At the rear of a drone's starboard boom one part has to join boom, tailplane and fin. Use the boom's axis, level with the tailplane's nose, as the datum. The boom is a 25 mm tube that ends 75 mm aft, and the rudder's lead comes out of its end.

The tailplane's end face is 18 mm inboard, its chord plane level with the boom. It has an 8.2 mm hole 40 mm aft and M4 threads 130 and 166 mm aft, and must come off with a hex key. The fin leans 13.5° outboard. It starts 60 mm up the lean with a 283 mm chord, 10 % thick plus 0.9 mm on each side, its nose 79 mm aft. Its foot is hollow, with 2.1 mm walls, and open over the front 132 mm. In a tail strike this part must touch first, at least 80 mm below the boom. The fin pulls sideways with 23 N; half the tailplane adds 33 N. Keep it light. 20 a year.

Three directions meet here at odd angles, inside a streamlined shape. I print it in PA12 powder as one hollow piece, with walls of about 1 mm to save weight at the tail.

The boom slides into a 25.2 mm bore and is bonded over 79 mm. The bore ends in a thin wall with a 20 mm hole for the rudder's lead. Above it the fin's lower 60 mm is part of this piece, and a tongue 8 mm high enters the fin and lines up the bond.

An 8 mm peg fixes the tailplane's position. The two M4 screws only clamp, so their holes are 5 mm and their head wells 8.6 mm, which takes up the scatter of printed parts. A 14 mm bore between peg and screws has no use on this side.

Below, a hollow skeg sweeps aft and reaches about 100 mm under the boom, so it meets the ground first.

The part in CadQuery (millimetres):

```python
"""Starboard fin root.

The origin lies on the boom's axis, 1235 mm ahead of the tailplane's nose. Y points aft, and Z runs up the fin, which leans 13.5 degrees outboard.
"""

import math
import cadquery as cq

SIDES = (1, -1)
BOND = 0.1
PLAY = 0.2  # slip fit of printed and laser-cut pieces
LEAD_SOCKET = (13.8, 12)
LEAD_REACH = 8
BOOM_X, BOOM_D, BOOM_BORE, BOOM_Y = 448, 25, 22, (255, 1310)
SOCKET_D = 29
TAIL_Y, TAIL_CHORD, TAIL_HALF, TAIL_FOIL, TAIL_SKIN = 1235, 250, 430, (0.11, 0), 0.5
TAIL_END = 9
TAIL_DUCT = 100
TAIL_PEG = 40
TAIL_SCREWS = (130, 166)
TAIL_SCREW_HOLE, TAIL_SCREW_WELL = 5, 8.6  # for an M4's shank and head: they take up the two prints' scatter from the peg
FIN_LEAN, FIN_FOIL, FIN_WALL, FIN_JOINT = 13.5, (0.1, 0), 0.9, 60
FIN_COLLAR = 1.2
FIN_ROWS = [(0, 1252, 1562, 1, 0), (271, 1530, 1716, 1, 0)]
SKEG_ROWS = [FIN_ROWS[0], (-28, 1328, 1580, 0.9, 9), (-55, 1404, 1596, 0.8, 18), (-88, 1505, 1606, 0.7, 29), (-102, 1578, 1609, 0.6, 34)]
FIN_SOCKET_Y = 1231
HINGE_GAP = 1.5
ELEVATOR_CHORD = 65
ELEVATOR_Y = TAIL_CHORD - ELEVATOR_CHORD
TAIL_BACK = ELEVATOR_Y - HINGE_GAP  # aft face of the tailplane's rear spar


def ordinate(foil, u, side):
    """Height of a four-digit NACA section at u of its chord."""
    thick, camber = foil
    half = 5 * thick * (0.2969 * math.sqrt(u) - 0.126 * u - 0.3516 * u ** 2 + 0.2843 * u ** 3 - 0.1036 * u ** 4)
    return camber * (u * (0.8 - u) / 0.16 if u < 0.4 else (1 - u) * (0.2 + u) / 0.36) + side * half


def foil_point(foil, chord, side, u, off=0.0, depth=1.0):
    """The point that lies off outside the bare aerofoil at u of its chord."""
    def curve(s):
        return cq.Vector(chord * s * s, chord * depth * ordinate(foil, s * s, side), 0)

    s = math.sqrt(u)
    tangent = (curve(s) - curve(s - 1e-6)).normalized() if u else cq.Vector(0, side, 0)
    return curve(s) + cq.Vector(-tangent.y, tangent.x, 0) * (side * off)


def foil_edge(foil, chord, side, off=0.0, upto=1.0, depth=1.0):
    """One side of a section from the nose aft."""
    b = math.sqrt(upto)
    points = [foil_point(foil, chord, side, (b * k / 20) ** 2, off, depth) for k in range(21)]
    return cq.Edge.makeSpline(points, parameters=list(range(21)))


def foil_wire(foil, chord, off=0.0, upto=1.0, depth=1.0):
    upper, lower = (foil_edge(foil, chord, side, off, upto, depth) for side in SIDES)
    return cq.Wire.assembleEdges([lower, cq.Edge.makeLine(lower.endPoint(), upper.endPoint()), upper])


def fin_row(s):
    return tuple(a + (b - a) * s / FIN_ROWS[1][0] for a, b in zip(*FIN_ROWS))


def fin_loft(rows, off, upto=1.0):
    """Part of a fin. Inside it the nose stands back, since the sweep would thin the wall."""
    back = 0 if off > 0 else 2 - off
    sections = [
        foil_wire(FIN_FOIL, tail - nose - back, off, upto, depth).moved(
            cq.Plane(origin=(out, nose + back, s), xDir=(0, 1, 0), normal=(0, 0, 1)).location
        )
        for s, nose, tail, depth, out in rows
    ]
    return cq.Workplane(obj=cq.Solid.makeLoft(sections, len(rows) == 2))


def across_boom(y):
    """A plane across the boom, facing forward."""
    return cq.Workplane("XZ", origin=(0, y, 0))


def across_tail(x):
    """A plane across the tailplane at x of its span, facing outboard: its own x runs aft from the nose."""
    lean = math.radians(FIN_LEAN)
    plane = cq.Plane(origin=(0, TAIL_Y, 0), xDir=(0, 1, 0), normal=(math.cos(lean), 0, math.sin(lean)))
    return cq.Workplane(plane).workplane(offset=x - BOOM_X)


def make_port_fin_root():
    """The boom's rear socket, the skeg and the stub for the tailplane. The fin is bonded on above"""
    stub = across_tail(TAIL_HALF)
    section = foil_wire(TAIL_FOIL, TAIL_CHORD, TAIL_SKIN, TAIL_BACK / TAIL_CHORD).moved(stub.plane.location)
    stub = stub.newObject([section]).toPending().extrude(BOOM_X - 1 - TAIL_HALF)

    root = (
        fin_loft([FIN_ROWS[0], fin_row(FIN_JOINT)], FIN_WALL)
        .union(fin_loft(SKEG_ROWS, FIN_WALL + 0.1))
        .union(stub)
        .union(fin_loft([fin_row(FIN_JOINT), fin_row(FIN_JOINT + 8)], -FIN_COLLAR - BOND, 0.45))  # tongue
        .cut(fin_loft([FIN_ROWS[0], fin_row(FIN_JOINT - 1.2)], 0, 0.97))
        .cut(fin_loft(SKEG_ROWS[:4], -0.1, 0.96))
        .cut(fin_loft([fin_row(FIN_JOINT - 3), fin_row(FIN_JOINT + 9)], -FIN_COLLAR - 1.1, 0.44))
    )
    root = (
        root
        .union(across_boom(FIN_SOCKET_Y).circle((SOCKET_D - 1) / 2).extrude(-(BOOM_Y[1] + 1.5 - FIN_SOCKET_Y)))
        .cut(across_boom(BOOM_Y[1]).circle((BOOM_D + PLAY) / 2).extrude(100))
        .cut(across_boom(BOOM_Y[1]).circle((BOOM_BORE - 2) / 2).extrude(-3))
    )
    root = (
        root
        .union(across_tail(TAIL_HALF).moveTo(TAIL_PEG, 0).circle(8 / 2).extrude(-(TAIL_END - 1)))
        .union(across_tail(TAIL_HALF).moveTo(TAIL_DUCT, 0).circle((LEAD_SOCKET[0] + 3) / 2).extrude(LEAD_REACH))
        .cut(across_tail(BOOM_X).moveTo(TAIL_DUCT, 0).circle((LEAD_SOCKET[0] + PLAY) / 2).extrude(-30))
    )
    for a, b in ((10, TAIL_PEG - 8), (TAIL_PEG + 8, BOOM_Y[1] - TAIL_Y - 3)):  # pockets in the stub
        pocket = cq.Sketch().push([((a + b) / 2, 0)]).rect(b - a, 14).reset().vertices().fillet(4)
        root = root.cut(across_tail(TAIL_HALF).placeSketch(pocket).extrude(3.5))
    for y in TAIL_SCREWS:  # wells for the screws
        root = (
            root
            .union(across_tail(TAIL_HALF + 10).moveTo(y, 0).circle(11 / 2).extrude(-9))
            .cut(across_tail(BOOM_X).moveTo(y, 0).circle(TAIL_SCREW_HOLE / 2).extrude(-30))
            .cut(across_tail(TAIL_HALF + 6).moveTo(y, 0).circle(TAIL_SCREW_WELL / 2).extrude(40))
        )
    return root


part = make_port_fin_root()

result = part.mirror("YZ")
```
